- The core of a layered wheel for a small classroom robot: it carries the tyre.
- Tyre: a ring of round rubber cord, 3 mm thick, 65 mm inside when slack. It needs a few per cent of stretch to stay on.
- The axle is 37.5 mm above the ground, and the tyre touches the ground.
- On each side lies a disc of 72 mm, which keeps the cord from walking off sideways. The cord must be held without play between them.
- Datum: the axle. Two M3 screws, 18 mm each side of it, clamp the layers.
- The head of the axle screw, 4.2 mm across and 1.8 high, stands on the inner neighbour, in this disc's space.
- The outer neighbour has windows, through which this disc is seen.
- Push at the tyre: 1 N. Two per robot, 1,000 a year.

The rolling diameter is 2 × 37.5 = 75 mm, and the cord takes 3 mm on each side, so the disc is 69 mm. That stretches the ring by 69/65, about 6%, which grips it without glue. A worn tyre is changed by opening two screws.

Thickness matters as much as diameter. A thinner disc would have the neighbours squeeze the cord before they meet the disc, and a thicker one would let it wander. A 3 mm sheet matches the cord only while it is slack: stretched by 6%, rubber thins by about 3%, here to 2.9 mm. So a 3 mm disc would leave the cord 0.1 mm of play, and the brief allows none. The disc is therefore 2.7 mm thick; the neighbours squeeze the soft cord by a mere 0.2 mm and still meet the disc. I take plywood, picked by caliper or sanded to between 2.6 and 2.8 mm, and cut it by laser.

The centre hole is 5 mm. It clears the 4.2 mm screw head, which disappears in the thickness. The screw holes are 3.2 mm.

I leave the disc solid. Spokes would save a gram or two, but they would have to line up with the windows in front, and a plain surface behind them looks cleaner.

The model, in OpenSCAD:

```openscad
// Middle disc.

$fn = 96;

M3_HOLE = 3.2;
MIDDLE_D = 69;
MIDDLE_T = 2.7; // the stretched cord is 2.9 thick, and the neighbours squeeze it
WHEEL_SCREW_R = 18;
AXLE_HEAD_HOLE = 5;

// A wheel layer with its centre hole and two screw holes.
module disc_outline(diameter, centre_hole, screw_hole = M3_HOLE) {
    difference() {
        circle(d = diameter, $fn = 180);
        circle(d = centre_hole);
        for (y = [-WHEEL_SCREW_R, WHEEL_SCREW_R])
            translate([0, y])
                circle(d = screw_hole);
    }
}

linear_extrude(MIDDLE_T)
    disc_outline(MIDDLE_D, AXLE_HEAD_HOLE);
```
